An encoder's hub is screwed to a motor shaft, while its case must stand still. The part between the case and the motor has to stop the case turning, yet let it follow the shaft's wobble and about 0.1 mm of heat growth.

- Motor side: a flat plate with two M2.5 threads on a 42 mm circle
- Encoder side: the case's mounting pads, 0.8 mm high, stand 4 mm from that plate, with two M2.5 threads on a 24 mm circle, a quarter turn from the others
- The case is 36 mm across; the screws on the motor side go in last, from behind, past the case
- The shaft passes through the middle, 8 mm across; a 19 mm hub and its circlip on it reach 2.3 mm behind the plate, and the encoder's own hub, 10 mm across, begins level with the case's pads
- Speed up to 8,000 rpm, about 105 °C
- Surrounding cover 50 mm inside
- 8,000 a year

Stiff in turning, yet soft in tilting and lengthwise, points to thin flat strip, so I take stainless spring steel 301, 0.25 mm thick, pierced, blanked and formed on a multi-slide.

A flat ring, 20 mm outside and 13 mm inside, surrounds the shaft. Two lugs on one axis go to the encoder, and two arms on the other go to the motor. With the screws a quarter turn apart, the ring can bend about both axes and give lengthwise, while its strip lies edgewise to any torque. It lies edgewise to a sideways push too and hardly gives that way, so the encoder's seat on the shaft must run true within 0.05 mm, as is usual for such encoders.

The arms are 6 mm wide and step down through the 4 mm at 16 mm from the axis. Their feet, on the 42 mm circle, lie outside the 36 mm case, where a driver reaches them. The bends have a 1 mm inside radius, four times the thickness, so that the hard strip does not crack. Holes of 2.7 mm leave the M2.5 screws a little room for alignment.

The model, in CadQuery:

```python
"""Tether."""

import math
import cadquery as cq

FRAME = 58
AXIS_Z = FRAME / 2
M25_CLEAR = 2.7
TETHER_T, TETHER_H, TETHER_R, TETHER_ARM_W, TETHER_STEP_X = 0.25, 4, 1, 6, 16
TETHER_OD = 20
TETHER_ID = 13
TETHER_FEET = 42
TETHER_LUGS = 24


def polar(radius, angle):
    return radius * math.cos(math.radians(angle)), radius * math.sin(math.radians(angle))


def circle_of(diameter, count, start):
    return [polar(diameter / 2, start + k * 360 / count) for k in range(count)]


def tether_plan(feet=TETHER_FEET):
    """The tether seen along the axis; with the feet further apart, its flat blank."""
    return (
        cq.Workplane("XY")
        .circle(TETHER_OD / 2)
        .extrude(TETHER_H)
        .union(cq.Workplane("XY").slot2D(feet + TETHER_ARM_W, TETHER_ARM_W).extrude(TETHER_H))
        .union(cq.Workplane("XY").slot2D(TETHER_LUGS + TETHER_ARM_W, TETHER_ARM_W, 90).extrude(TETHER_H))
        .edges("|Z")
        .filter(lambda e: abs(math.hypot(e.Center().x, e.Center().y) - TETHER_OD / 2) < 0.01)
        .fillet(TETHER_R)
        .cut(cq.Workplane("XY").circle(TETHER_ID / 2).extrude(TETHER_H))
        .cut(
            cq.Workplane("XY")
            .pushPoints(circle_of(feet, 2, 0) + circle_of(TETHER_LUGS, 2, 90))
            .circle(M25_CLEAR / 2)
            .extrude(TETHER_H)
        )
    )


inner, outer, under = TETHER_STEP_X, TETHER_STEP_X + TETHER_T, TETHER_H - TETHER_T
bend = TETHER_R + TETHER_T
tether = (
    cq.Workplane("XZ")
    .moveTo(0, under)
    .lineTo(inner - TETHER_R, under)
    .tangentArcPoint((inner, under - TETHER_R), relative=False)
    .lineTo(inner, bend)
    .tangentArcPoint((inner + bend, 0), relative=False)
    .lineTo(AXIS_Z, 0)
    .lineTo(AXIS_Z, TETHER_T)
    .lineTo(outer + TETHER_R, TETHER_T)
    .tangentArcPoint((outer, TETHER_T + TETHER_R), relative=False)
    .lineTo(outer, TETHER_H - bend)
    .tangentArcPoint((outer - bend, TETHER_H), relative=False)
    .lineTo(0, TETHER_H)
    .close()
    .extrude(AXIS_Z, both=True)
    .mirror("YZ", union=True)
    .intersect(tether_plan())
)

result = tether
```
